- 3,600 a year, for vacuum interrupters rated 630 A, with 20 kA for 4 s.
- The part carries the current from the upper terminal into the vacuum and holds the fixed contact.
- Datum: the terminal's lower face, measured downward. The terminal is a flat bar 70 mm wide. An M12 bolt on the axis comes through it and reaches 25 mm past the datum.
- The interrupter's end cap has its outer face at 7 mm. Cap, shield and getter ring, 3.5 mm thick together, have holes of 32 to 32.2 mm and are slipped on from below. The joint with the cap must be airtight.
- The contact's back lies at 81 mm, with a centring recess 16 mm across and 3 mm deep.
- The closed contact presses upward with 1,640 N, after meeting at about 1 m/s.
- All joints inside the interrupter are made in a vacuum furnace, which leaves metals soft.

Current, heat and contact force all pass along this stem, so it is solid copper. It must be oxygen-free, because ordinary copper would give off gas in the furnace and later in the vacuum.

The head is a pad 50 mm across and 7 mm thick. Its top bears on the silvered terminal; its underside overlaps the cap's 32 mm hole by 9 mm all round, for the brazed seal. Below it a 31.9 mm neck centres cap, shield and getter. The shank is only 28 mm, so these slip over it easily.

The tightest section is where the bolt hole meets the shank: π/4 × (28² − 12²) = 503 mm², or 630/503 = 1.25 A/mm². The contact force gives 1,640/503 = 3.3 MPa there. The M12 bolt engages over two diameters, since the furnace softens the copper; the hole is 34 mm deep.

Turned from 50 mm bar, over 60% would become chips. I upset the head hot and then turn the blank from both ends.

CAD program (build123d, mm):

```python
"""Fixed stem. z = 0 is the face that bears on the upper terminal."""

from build123d import *

GAP = 8
UPPER_BAR_Z = 515
BOTTLE_Z = 422
CERAMIC_L = 73
SEAL_RING_T = 1
BRAZE_GAP = 0.05
END_CAP_H = 6.5
END_CAP_HOLE = 32
SEAL_COLLAR_H = 6
CERAMIC_END = SEAL_RING_T / 2 + CERAMIC_L
BOTTLE_HALF = CERAMIC_END + SEAL_COLLAR_H
BOTTLE_TOP = BOTTLE_Z + BOTTLE_HALF + END_CAP_H
CONTACT_T = 8
SPIGOT_D = 16
SPIGOT_H = 3
FIXED_FACE = BOTTLE_Z + GAP / 2
STEM_HEAD = 28
STEM_PAD = 50
STEM_TAP = 34
STEM_NECK = 30
DOWN = (Align.CENTER, Align.CENTER, Align.MAX)
CUT = Mode.SUBTRACT


def outline(plane, corners):
    """A polygon of corners (u, v) or (u, v, radius)."""
    with BuildSketch(plane) as sketch:
        with BuildLine():
            Polyline(*[corner[:2] for corner in corners], close=True)
        make_face()
        for u, v, *radius in corners:
            if radius:
                fillet(sketch.vertices().sort_by_distance((u, v, 0))[0], radius[0])
    return sketch.sketch


def profile(*corners):
    """Half the section of a round piece, as (r, z)."""
    return outline(Plane.XZ, corners)


with BuildPart() as stem:
    pad, end, neck, spigot = BOTTLE_TOP - UPPER_BAR_Z, FIXED_FACE + CONTACT_T - UPPER_BAR_Z, END_CAP_HOLE / 2 - BRAZE_GAP, SPIGOT_D / 2 - BRAZE_GAP
    revolve(profile((0, 0), (STEM_PAD / 2, 0, 1), (STEM_PAD / 2, pad), (neck, pad), (neck, -STEM_NECK), (STEM_HEAD / 2, -STEM_NECK - 3), (STEM_HEAD / 2, end),
                    (spigot, end), (spigot, end - SPIGOT_H + 0.1), (0, end - SPIGOT_H + 0.1)), Axis.Z)
    Cylinder(6, STEM_TAP, align=DOWN, mode=CUT)

result = stem.part
```
